- Outer shell of a robotic mower; the other covers fasten to it.
- Datum: x rearward from the drive axle, y from the middle, z from the lawn.
- Chassis: six screw bosses, tops at z 160.8, at (-148, ±35), (60, ±74), (232, ±58). Keypad, dial and a charging plug rise through the shell between them.
- Wheels: 210 mm across, axle at z 105, between y 145 and 169. Users brush them clean from outside.
- Rear skirt, below: six screws at (135, ±137), (235, ±113), (297, ±78). It passes on 82 N when the mower hangs from its handle.
- Front panel: four screws along x at z 110, at (-195, ±50) and (-158, ±122).
- Top cover: six snap hooks at (-138, ±62), (150, ±114), (283, ±76). Its hatch hinges at x 163, and rain that gets in at the hatch's rear seam, x 180, drops through the shell.
- Stop button: two 7 mm posts at (277, ±30), 4 mm stroke.
- Charging tongue, 90 mm wide, enters at the tail, z 146.
- Within 650 x 430 x 260 mm. Sun, hose, bumps. 60,000 a year.

Everything meets at one level, so the shell is built round a deck whose underside lies on the chassis bosses at 160.8 mm. The handle's 82 N pass from the skirt's screws through this deck to the chassis screws, without loading the visible sides.

The material is ASA, which keeps its colour in the sun, with a 3.2 mm wall. Beside the axle the sides stand about 22 mm outside the wheels, less toward the wheels' front and top, and the shell is some 390 mm wide. A window over the upper half of each wheel lets a brush in, and its sill slopes to shed water.

The lower edge is high at the nose, drops to about 50 mm beside the wheels and rises again to the tail. That leaves room for front panel, skirt and charging tongue, and it is also the mould's parting line. The mould opens upward; only the two windows need slides.

Behind the dial the deck rises 12 mm into a pedestal with two bored posts that guide the stop button. Slots take the cover's hooks, and four ribbed lugs the front panel.

The model, in build123d:

```python
"""Body."""

import functools
import math
from build123d import *

WALL = 3.5
DRAFT = 0.7
CORNER = 1.8
BOSS = 7.5
CLEAR = 4
COVER_HOOK = (12, 1.4, 0.8)
PLAN = [(-215, 0), (-205, 70), (-175, 126), (-134, 168), (-88, 187), (-13, 194), (77, 189), (167, 177), (257, 153), (319, 117), (351, 69), (360, 0)]
BELT_Z, BELT_RISE = 120, 0.1  # the crease round the body
BODY_WALL, FOOT_Z, DECK_Z = 3.2, 40, 164
DECK_UNDER = DECK_Z - BODY_WALL
SHOULDER_IN = [(-215, 4), (-143, 6), (-13, 15), (117, 10), (267, 8), (360, 4)]
SHOULDER_Z = [(-215, 150), (-143, 156), (117, 167), (267, 170), (360, 171)]
RIM_IN = [(-215, 25), (-143, 21), (-13, 28), (117, 24), (267, 26), (360, 24)]  # the top cover's rim
RIM_Z = [(-215, 169), (117, 174.5), (267, 176.5), (360, 181)]
HUMP_X = -7
HUMP_Z = 225
HUMP_R = 101
HUMP_BLEND = 12
ARCH_Z, ARCH_R = 213, 89  # the shoulder under the hump
COVE = [(-215, 0.2), (-140, 0.2), (-70, -0.04), (80, -0.04), (150, 0.2), (360, 0.2)]  # how hollow the shoulder is, as a share of its rise
HEM = [(-260, 127.5), (-167, 121.5, 24), (-136, 53, 2), (-60, 50, 400), (71, 61, 8), (89, 85, 25), (190, 108, 500), (282, 137, 200), (400, 149)]  # x, z, radius
WINDOW_ARC = [(-101, 105), (-94, 147), (-64, 183), (-12, 203), (36, 195), (74, 167), (91, 132)]
WINDOW_KNEE, SILL = (12, 107), 3.8
PORT_NOTCH = [(84, 135), (60, 164, 6)]  # y, z, radius
PORT_X = 326
HINGE_X = 163
STOP_X = 277
STOP_POST_Y = 30
PEDESTAL_Z = 176
HOOKS = [(-138, 62), (150, 114), (283, 76)]  # the top cover's, each side
BODY_MOUNTS = [(-148, 35), (-148, -35), (60, 74), (60, -74), (232, 58), (232, -58)]
SKIRT_SCREWS = [(135, 137), (135, -137), (235, 113), (235, -113), (297, 78), (297, -78)]
PANEL_LUGS = [(-195, 50), (-195, -50), (-158, 122), (-158, -122)]  # x of the face that bears, y
PANEL_LUG_Z = 110
SOCKET = (204, 22)
SOCKET_D = 8
CONSOLE_X = -82
CONSOLE_HALF = 45
CUT_X = 122
FAR = 500


def through(table, x):
    """A smooth curve through the table's points that doesn't overshoot them."""
    rates = [(b[1] - a[1]) / (b[0] - a[0]) for a, b in zip(table, table[1:])]
    slopes = [rates[0], *(2 * p * q / (p + q) if p * q > 0 else 0 for p, q in zip(rates, rates[1:])), rates[-1]]
    x = min(max(x, table[0][0]), table[-1][0])
    k = max(i for i in range(len(rates)) if table[i][0] <= x)
    h = table[k + 1][0] - table[k][0]
    t = (x - table[k][0]) / h
    return (1 + 2 * t) * (1 - t) ** 2 * table[k][1] + t * (1 - t) ** 2 * h * slopes[k] + t * t * (3 - 2 * t) * table[k + 1][1] + t * t * (t - 1) * h * slopes[k + 1]


def higher(a, b):
    """The higher of two surfaces, blended where they cross."""
    return (a + b + math.hypot(a - b, HUMP_BLEND)) / 2


def tan(degrees):
    return math.tan(math.radians(degrees))


def figure(corners):
    """A face from its corners (x, y) or (x, y, radius)."""
    points, edges, turns = [Vector(*c[:2]) for c in corners], [], []
    for k, (point, corner) in enumerate(zip(points, corners)):
        back, on = (points[k - 1] - point).normalized(), (points[(k + 1) % len(points)] - point).normalized()
        half, radius = math.radians(back.get_angle(on)) / 2, corner[2] if len(corner) > 2 else 0
        turns.append((point + back * (radius / math.tan(half)), point + on * (radius / math.tan(half))))
        if radius:
            edges.append(Edge.make_three_point_arc(turns[-1][0], point + (back + on).normalized() * (radius / math.sin(half) - radius), turns[-1][1]))
    edges += [Edge.make_line(a[1], b[0]) for a, b in zip(turns, turns[1:] + turns[:1])]
    return upward(Face(Wire(edges)))


def upward(face):
    return face if face.normal_at().Z > 0 else -face


def both_sides(half):
    return [*half, *((c[0], -c[1], *c[2:]) for c in reversed(half) if c[1])]


def pad(length, width, radius, x=0, y=0):
    return figure([(x + i * length / 2, y + j * width / 2, radius) for i, j in ((-1, -1), (1, -1), (1, 1), (-1, 1))])


def grown(face, by):
    return upward(Face(face.outer_wire().offset_2d(by))) if by else face


def prism(face, z0, z1, draft=DRAFT):
    """The face drawn from z0 to z1; it narrows on the way by the draft."""
    solid = Solid.extrude(face, (0, 0, z1 - z0))
    if draft:
        solid = solid.draft([f for f in solid.faces() if abs(f.normal_at().Z) < 0.5], Plane((0, 0, 0), z_dir=(0, 0, z1 - z0)), draft)
    return Pos(0, 0, z0) * solid


def peg(d, z0, z1, draft=DRAFT):
    """A round boss or core pin, d across at z0, that narrows toward z1."""
    plane = Plane((0, 0, z0), x_dir=(1, 0, 0), z_dir=(0, 0, z1 - z0))
    height = abs(z1 - z0)
    return Solid.make_cone(d / 2, d / 2 - height * tan(draft), height, plane) if draft else Solid.make_cylinder(d / 2, height, plane)


def across(face):
    """A side view (x, z) drawn through the whole width."""
    return Solid.extrude(Plane.XZ.offset(-FAR) * face, (0, -2 * FAR, 0))


def sharp_edges(part, where=lambda point: True, outside=False):
    """The sharp inside corners of a part, or its outside ones, whose middles lie in the place given."""
    sides, found = {}, []
    for face in part.faces():
        for edge in face.edges():
            sides.setdefault(edge, []).append(face)
    for edge, faces in sides.items():
        if len(faces) == 2 and where(edge @ 0.5):
            a, b = (face.normal_at(edge @ 0.5) for face in faces)
            if a.cross(b).dot(edge % 0.5) * (1 if outside else -1) > 0.3:
                found.append(edge)
    return found


def ring_wire(ring, breaks=()):
    edges = []
    for first, last in zip((0, *breaks), (*breaks, len(ring) - 1)):
        run = ring[first : last + 1]
        if len(run) == 2:
            edges.append(Edge.make_line(*run))
            continue
        start = Vector(0, run[1].Y, 0) if first == 0 else (run[1] * 4 - run[0] * 3 - run[2]) / 2
        end = Vector(0, -run[-2].Y, 0) if last == len(ring) - 1 else (run[-1] * 3 - run[-2] * 4 + run[-3]) / 2
        edges.append(Edge.make_spline(run, [start, end], parameters=list(range(len(run))), scale=False))
    return Wire(edges)


def band(*rings, breaks=()):
    faces = Shell.make_loft([ring_wire(r, breaks) for r in rings], ruled=len(rings) == 2).faces()
    return [*faces, *(f.mirror(Plane.XZ) for f in faces)]


def cap(ring, breaks=()):
    half = ring_wire(ring, breaks)
    return Face(Wire([*half.edges(), *half.mirror(Plane.XZ).edges()]))


def closed(*faces):
    return Solid(Shell(faces))


def level(ring, z):
    return [Vector(p.X, p.Y, z) for p in ring]


def sunk(rings, depth):
    """The rings moved into the material by depth, mitred at the creases. They run from the foot up and inward."""

    def normal(j, k, i):
        ring, last = rings[j], len(rings[j]) - 1
        along = Vector(0, 1 if i == 0 else -1, 0) if i in (0, last) else ring[i + 1] - ring[i - 1]
        return (rings[k + 1][i] - rings[k][i]).cross(along).normalized()

    moved = []
    for j, ring in enumerate(rings):
        pairs = [(normal(j, max(j - 1, 0), i), normal(j, min(j, len(rings) - 2), i)) for i in range(len(ring))]
        moved.append([p - (a + b) * (depth / (1 + a.dot(b))) for p, (a, b) in zip(ring, pairs)])
    return moved


def eased(before, corner, after, reach):
    """Three rings that round a crease, from reach before it to reach after it."""
    start, end = ([c + (p - c).normalized() * reach for c, p in zip(corner, side)] for side in (before, after))
    return start, [(a + c * 2 + b) / 4 for a, c, b in zip(start, corner, end)], end


@functools.cache
def plan_edge():
    """The right half of the plan."""
    return Edge.make_spline([Vector(*p) for p in both_sides(PLAN)], periodic=True).trim(0, 0.5)


@functools.cache
def station(share):
    """The point of the plan at this share of the way from nose to tail, and the way inward."""
    point, way = plan_edge().position_at(share), plan_edge().tangent_at(share)
    return (Vector(point.X, 0, 0), Vector(1 - 2 * share, 0, 0)) if share in (0, 1) else (point, Vector(way.Y, -way.X, 0))


STATIONS = 44
SHARES = [k / STATIONS for k in range(STATIONS + 1)]


def plan_ring(inset, z):
    """A ring that lies inset(x) inside the plan at the height z(x)."""
    return [p + n * inset(p.X) + Vector(0, 0, z(p.X)) for p, n in map(station, SHARES)]


def belt_z(x):
    return BELT_Z + BELT_RISE * x


def shoulder_z(x):
    return higher(through(SHOULDER_Z, x), ARCH_Z - (x - HUMP_X) ** 2 / (2 * ARCH_R))


def side_in(x, z):
    """How far the body's side lies inside the plan."""
    rise = z - belt_z(x)
    return rise * tan(1.1) if rise < 0 else through(SHOULDER_IN, x) * rise / (shoulder_z(x) - belt_z(x))


def hump_z(x):
    return HUMP_Z - (x - HUMP_X) ** 2 / (2 * HUMP_R)


def rim_ring(further, lift):
    """A ring that runs with the top cover's rim."""
    spots = [(p + n * (through(RIM_IN, p.X) + further), through(RIM_Z, p.X)) for p, n in map(station, SHARES)]
    return [spot + Vector(0, 0, higher(z, hump_z(spot.X)) + lift) for spot, z in spots]


@functools.cache
def body_form(depth):
    """The body as one solid, depth under its skin."""
    foot = plan_ring(lambda x: side_in(x, FOOT_Z), lambda x: FOOT_Z)
    belt = plan_ring(lambda x: 0, belt_z)
    shoulder = plan_ring(lambda x: through(SHOULDER_IN, x), shoulder_z)
    shelf = rim_ring(3, -1.3)
    cove = [(a + b) / 2 - Vector(0, 0, (b.Z - a.Z) * through(COVE, a.X)) for a, b in zip(shoulder, shelf)]
    rings = [foot, belt, shoulder, cove, shelf, rim_ring(9, -2.3), level(rim_ring(12, 0), DECK_Z), level(rim_ring(20, 0), DECK_Z)]
    foot, belt, shoulder, cove, shelf, ledge, deck, inward = sunk(rings, depth)
    foot, deck, edge = level(foot, FOOT_Z - depth), level(deck, DECK_Z - depth), eased(belt, shoulder, cove, max(4 - depth, 1.2))
    # the well under the top cover has its inside corner rounded on each face of the wall
    if depth:
        bend = eased(shelf, ledge, deck, CORNER)
        well = [*band(shelf, bend[0]), *band(*bend), *band(bend[2], deck), cap(deck)]
    else:
        bend = eased(ledge, deck, inward, CORNER)
        well = [*band(shelf, ledge), *band(ledge, bend[0]), *band(*bend), cap(bend[2])]
    return closed(cap(foot), *band(foot, belt), *band(belt, edge[0]), *band(*edge), *band(edge[2], cove, shelf), *well)


def below_hem(drop=0):
    return across(Pos(0, -drop) * figure([*HEM, (HEM[-1][0], 0), (HEM[0][0], 0)]))


@functools.cache
def window_face():
    front, back = WINDOW_ARC[0], WINDOW_ARC[-1]
    face = Face(Wire([Edge.make_spline([Vector(*p) for p in WINDOW_ARC]), Edge.make_line(back, WINDOW_KNEE), Edge.make_line(WINDOW_KNEE, front)]))
    for corner, radius in ((WINDOW_KNEE, 90), (front, 6), (back, 7)):
        face = face.fillet_2d(radius, [face.vertices().sort_by_distance(corner)[0]])
    return face


def window_core(drop=0):
    """The right wheel window as its slide forms it: it opens outward, and its sill sheds water."""
    centre = window_face().center()
    ends = [(170, 0.965, 0.92), (205, 1.012, 1.035)]
    wires = [window_face().outer_wire().transform_geometry(Matrix([[sx, 0, 0, centre.X * (1 - sx)], [0, sz, 0, (centre.Y + 20) * (1 - sz) - drop], [0, 0, 1, 0], [0, 0, 0, 1]])) for _, sx, sz in ends]
    return Solid.make_loft([Plane.XZ.offset(-y) * wire for (y, _, _), wire in zip(ends, wires)], ruled=True)


def console_face(out):
    """The console's outline: an oval nose, and the dial's circle at the back."""
    return grown(figure(both_sides([(CONSOLE_X, 22, 28), (CONSOLE_X + 26, CONSOLE_HALF, 40), (CUT_X + CONSOLE_HALF + 1, CONSOLE_HALF, CONSOLE_HALF - 1)])), out)


def side_hooks():
    """Where the top cover's hooks stand; each barb points outward."""
    return [Pos(x, side * y) * Rot(0, 0, 90 * side) for x, y in HOOKS for side in (1, -1)]


def wheel_bays():
    """The openings in the deck that the drive wheels stand in."""
    wires = []
    for z, out in ((DECK_Z - 10, 0), (HUMP_Z + 10, 1.2)):
        arc = [Vector(p.X * (1 + out / 100), p.Y + out, z) for p in rim_ring(5.8, 0) if abs(p.X) < 112]
        wires.append(Wire([Edge.make_spline(arc), *Wire.make_polygon([arc[-1], (arc[-1].X, 132 - out, z), (arc[0].X, 132 - out, z), arc[0]], close=False).edges()]))
    bay = Solid.make_loft(wires, ruled=True)
    return [bay, bay.mirror(Plane.XZ)]


def port_notch():
    return Plane.YZ.offset(PLAN[-1][0] - 30) * Solid.extrude(figure([*PORT_NOTCH, *((-y, *rest) for y, *rest in reversed(PORT_NOTCH))]), (0, 0, 100))


sill = (body_form(1) - body_form(BODY_WALL + SILL)) & (window_core(3.5) & Solid.make_box(176, 60, 60, Plane((-94, 160, 78))))
with BuildPart() as body:
    add(body_form(0))
    add(body_form(BODY_WALL), mode=Mode.SUBTRACT)
    add([sill, sill.mirror(Plane.XZ)])
    add([window_core(), window_core().mirror(Plane.XZ)], mode=Mode.SUBTRACT)
    add(below_hem(), mode=Mode.SUBTRACT)
    add(port_notch(), mode=Mode.SUBTRACT)
    # the deck, with its openings, pedestal and lugs
    add(wheel_bays(), mode=Mode.SUBTRACT)
    add(prism(pad(54, 98, 10, STOP_X - 3), DECK_Z - 1, PEDESTAL_Z, 3))
    add(prism(pad(54 - 2 * BODY_WALL, 98 - 2 * BODY_WALL, 7, STOP_X - 3), DECK_UNDER - 1, PEDESTAL_Z - BODY_WALL, 3), mode=Mode.SUBTRACT)
    fillet(sharp_edges(body.part, lambda p: abs(p.X - STOP_X) < 35 and abs(p.Y) < 55), CORNER)
    with Locations((STOP_X, STOP_POST_Y), (STOP_X, -STOP_POST_Y)):
        add(peg(11, PEDESTAL_Z - 1, PEDESTAL_Z + 6))
        add(peg(BOSS + 0.2, PEDESTAL_Z + 7, PEDESTAL_Z - 4), mode=Mode.SUBTRACT)
    with BuildSketch(Plane.XY.offset(DECK_Z + 0.5)):
        add(console_face(5))
        add(pad(40, 108, 6, HINGE_X + 5))
        with Locations(*BODY_MOUNTS, *SKIRT_SCREWS):
            Circle(CLEAR / 2)
        with Locations(*side_hooks()):
            add(pad(3.2, COVER_HOOK[0] + 1, 0.5, -1.5))
        add(pad(18, 10, 4, PORT_X - 13))  # the charging lead comes up here
        with Locations(SOCKET):
            Circle(SOCKET_D + 1)
    extrude(amount=-WALL - 1, mode=Mode.SUBTRACT)
    channel = figure(both_sides([(-0.6, 7.5), (10, 7.5), (10, 4.7), (3, 4.7)]))
    add([(Pos(x, y) * prism(channel, DECK_Z + 3, PANEL_LUG_Z - 6, 0.6)) & body_form(1.6) for x, y in PANEL_LUGS])
    add([prism(pad(36, 2.4, 0, x - 17, y), DECK_Z + 3, PANEL_LUG_Z + 20, 0.6) & body_form(1) for x, y in PANEL_LUGS])
    add([Plane.YZ.offset(x - 2) * Solid.extrude(figure([(y - 2.6, PANEL_LUG_Z - 8), (y + 2.6, PANEL_LUG_Z - 8), (y + 2, PANEL_LUG_Z + 2.2, 1.9), (y - 2, PANEL_LUG_Z + 2.2, 1.9)]), (0, 0, 6)) for x, y in PANEL_LUGS], mode=Mode.SUBTRACT)

result = body.part
```
